A cutting head's arm hangs from a hollow reducer. This piece joins them and is the shaft that the seals run on. Sizes are from its lower face, z = 0.

- Reducer output at z = 49: eight M4 on a 46 mm circle, first at 22.5 degrees; centring bore 36 mm, 3 deep. Its 26 mm input shaft reaches down to z = 48 and turns fast.
- Lip seal for a 75 mm shaft, z = 36 to 46.
- Fixed labyrinth bore of 74.6 mm, z = 4 to 25.
- Arm below: 74 mm register, 3 deep; five M5 on 65 mm at -30, 30, 90, 150 and 210 degrees; 5 mm dowel at 180 degrees on the same circle. An O-ring 55 x 1 in the arm seals on the lower face.
- Wire sleeve, 18.54 mm outside and 16 inside, pressed in from above down to z = 24. Its wires fan out below.
- A 3 mm zeroing pin enters radially at z = 18.5, 180 degrees.
- 56 N m peak, 60 rpm, wet garnet mist. Yearly need: 200.

The piece stands in spray and carries a rubbing seal, so it is stainless 304, turned. 304 is soft, and garnet under the lip would score it, so the 75 mm land is ground and hard-chromed.

Below the land the diameter drops to 73.97 mm. That fits the arm's register and leaves about 0.3 mm of radial gap in the labyrinth. A 2 mm ramp between the two diameters leads the lip on.

The reducer's screws go in from below through deep 8 mm counterbores that leave 20 mm of grip. At 56 N m each of the eight carries 56 / 0.023 / 8 = 304 N by friction. The counterbores end at radius 27, just inside the O-ring's 27.5, so its sealing face stays whole.

The bore opens downward from 16 to 28 mm as a funnel, which gives the wires room to spread. At the top a 28 mm recess keeps clear of the fast input shaft.

The model, in CadQuery:

```python
"""C spindle. The lip seal's land is ground and hard chromed."""

from math import radians, tan
import cadquery as cq

PITCH = {3: 0.5, 4: 0.7, 5: 0.8, 6: 1, 8: 1.25}
TAP_DRILL = {3: 2.5, 4: 3.3, 5: 4.2, 6: 5, 8: 6.8}
TAP_DEPTH, RUN_OUT = {3: 10, 4: 11.5, 5: 13, 6: 15, 8: 18}, 3  # blind threads, and the pitches that the drill goes deeper
DRILL_POINT = tan(radians(31)) / 2  # length of a 118 degree point, in diameters
CLEAR = {3: 3.4, 4: 4.5, 5: 5.5, 6: 6.6}
COUNTERBORE = {3: 6, 4: 8, 5: 9.5}
PLAY = 0.03
LEAD_IN = 0.5
DOWEL_FIT, REAM_RUN_OUT = 0.02, 1  # dowel holes are reamed this much under or over
ZERO_PIN = 3
ZERO_DEPTH = 6
CASE_Z = 311
INDEX_Z = 261.5
C_SEAL = (75, 90, 10)
SPINDLE_Z, SPINDLE_PILOT, SPINDLE_GRIP = 243, 74, 20
LAND_Z = 274
FUNNEL_D, FUNNEL_NECK, SEAL_RAMP, SHAFT_ROOM = 28, 3, 2, 2
ARM_SCREWS = (32.5, 5, -30, 60)
ARM_DOWEL = (-32.5, 0)
ARM_PIN = (5, 16)
SLEEVE_BORE = 16
SLEEVE_SEAT_D = 18.5
SLEEVE_Z = 267
PILOT_H = 2.5
C_GEAR = dict(out_z=19, shaft=26, pilot=36, out_bolts=(23, 8, 22.5))
C_OUT_Z = CASE_Z - C_GEAR["out_z"]


def blind(d, depth, drill, run_out):
    """A tapped or reamed hole over the deeper one of its drill."""
    end = depth + run_out
    return (
        cq.Workplane("XZ")
        .polyline([(0, 0), (d / 2, 0), (d / 2, depth), (drill / 2, depth), (drill / 2, end), (0, end + DRILL_POINT * drill)])
        .close()
        .revolve(360, (0, 0, 0), (0, 1, 0))
    )


def tapped(m):
    return blind(m, TAP_DEPTH[m], TAP_DRILL[m], RUN_OUT * PITCH[m])


def reamed(d, depth):
    return blind(d, depth, ream_drill(d), REAM_RUN_OUT)


def tight(pin):
    """Diameter and depth of the hole that a dowel is pressed into."""
    return pin[0] - DOWEL_FIT, pin[1] / 2


def ream_drill(d):
    return round(d - 0.2, 1)


def pilot_spigot(gear, z):
    """Points of a section, from outside in: the spigot that centres in a reducer's output, and room for the input shaft's end."""
    r, room, top = (gear["pilot"] - PLAY) / 2, gear["shaft"] / 2 + 1, z + PILOT_H
    return (r, z), (r, top - LEAD_IN), (r - LEAD_IN, top), (room, top), (room, z - SHAFT_ROOM)


r, h, pilot, ramp = C_SEAL[0] / 2, C_OUT_Z - SPINDLE_Z, (SPINDLE_PILOT - PLAY) / 2, LAND_Z - SEAL_RAMP - SPINDLE_Z
sleeve, floor, funnel, throat = SLEEVE_SEAT_D / 2, SLEEVE_Z - SPINDLE_Z, FUNNEL_D / 2, SLEEVE_BORE / 2
mouth, neck = h - SHAFT_ROOM, floor - FUNNEL_NECK
spindle = (
    cq.Workplane("XZ")
    .polyline([(funnel, 0), (pilot - LEAD_IN, 0), (pilot, LEAD_IN), (pilot, ramp), (r, ramp + SEAL_RAMP), (r, h - LEAD_IN), (r - LEAD_IN, h),
               *pilot_spigot(C_GEAR, h), (sleeve + LEAD_IN, mouth), (sleeve, mouth - 2 * LEAD_IN), (sleeve, floor),
               (throat, floor), (throat, neck), (funnel, neck - funnel + throat)])
    .close()
    .revolve(360, (0, 0, 0), (0, 1, 0))
)

radius, count, first = C_GEAR["out_bolts"]
bolts = cq.Workplane("XY").polarArray(radius, first, 360, count)
spindle = spindle.cut(bolts.circle(CLEAR[4] / 2).extrude(h))
spindle = spindle.cut(bolts.circle(COUNTERBORE[4] / 2).extrude(h - SPINDLE_GRIP))

radius, count, first, step = ARM_SCREWS
thread = tapped(5).val()
spindle = spindle.cut(
    cq.Workplane("XY")
    .polarArray(radius, first, step, count, fill=False)
    .eachpoint(lambda place: thread.moved(place), useLocalCoordinates=True)
)
spindle = spindle.cut(reamed(*tight(ARM_PIN)).translate((*ARM_DOWEL, 0)))
spindle = spindle.cut(
    reamed(ZERO_PIN, ZERO_DEPTH)
    .rotate((0, 0, 0), (0, 1, 0), 90)
    .translate((-SPINDLE_PILOT / 2, 0, INDEX_Z - SPINDLE_Z))
)

result = spindle
```
